Two of these rails, one on each side, form the base of a driverless transport vehicle, and 400 are needed a year; each lies between end plates 1,536 mm apart, in a space 34 mm wide, between the side panel and a swivelling wheel, and 70 mm high. Measured from the rail's front end, cross members meet its inner face at both ends, at 886 and at 1,076 mm; posts stand on it at 176, 391, 451, 981 and 1,450.5 mm; a battery floor (533 to 919 mm) rests on top; and an axle plate's flange meets the inner face from 1,306 to 1,314 mm. A removable side panel is held to its outer face by M5 screws at 56, 496, 906, 1,106 and 1,436 mm, all 50 mm above the underside, with a second screw only 10 mm above the underside at 496 and 1,106; the load is 3 kN downward at 981 mm, between wheels at 621 and 1,438 mm, in a dry hall.

The rail is a beam with many things welded to it, so I want flat faces and a closed section: S235 rectangular tube, 60 x 30 x 3, on edge, sawn to 1,532 mm. The load bends it by 3,000 x 360 x 457 / 817 = 604 N m. With a section modulus of 7,100 mm³ that is about 85 MPa, just over a third of the yield stress.

Nobody can reach inside a closed tube to hold a nut, so the panel's screws get blind rivet nuts, in 7.1 mm holes through the outer wall only. Each hole has a twin at the mirrored height, ten in all. A rail turned over then fits the other side, and one drilling jig serves both. The holes lie 20 mm from mid-height, clear of the top and bottom walls, which carry most of the bending.

CAD program (CadQuery, mm):

```python
"""Base rail. Each panel screw has a twin hole, so that the rail turned over serves the right side.

Drawn for the left side, about its own middle: the front end is at y = -766, the underside at z = -30 and the outer face at x = 15.
RAIL_SCREWS counts y from 4 mm ahead of the front end, and z from the floor.
"""

import cadquery as cq

BASE_LENGTH = 1540
TUBE_H, TUBE_W, TUBE_WALL = 60, 30, 3
RAIL_Z = 30                                  # ground clearance under the rail
RAIL_MID = RAIL_Z + TUBE_H / 2
LEDGE_T = 2
REAR_SCREW_Y = 1440
RAIL_SCREWS = [(y, RAIL_MID + 20 * k) for y, k in ((60, 1), (500, 1), (500, -1), (910, 1), (1110, 1), (1110, -1), (REAR_SCREW_Y, 1))]
RIVET_HOLE = 7.1
SIDES = (1, -1)


def tube(plane, w, h, length, wall=TUBE_WALL):
    """Rectangular tube about the plane's origin."""
    outside = cq.Sketch().rect(w, h).vertices().fillet(wall + 1).reset()
    inside = cq.Sketch().rect(w - 2 * wall, h - 2 * wall).vertices().fillet(1).reset()
    bore = cq.Workplane(plane).placeSketch(inside).extrude(length / 2, both=True)
    return cq.Workplane(plane).placeSketch(outside).extrude(length / 2, both=True).cut(bore)


holes = sorted({(y - BASE_LENGTH / 2, k * abs(z - RAIL_MID)) for y, z in RAIL_SCREWS for k in SIDES})

result = tube("XZ", TUBE_W, TUBE_H, BASE_LENGTH - 4 * LEDGE_T).cut(
    cq.Workplane("YZ", origin=(TUBE_W / 2, 0, 0))
    .pushPoints(holes)
    .circle(RIVET_HOLE / 2)
    .extrude(-TUBE_WALL)
)
```
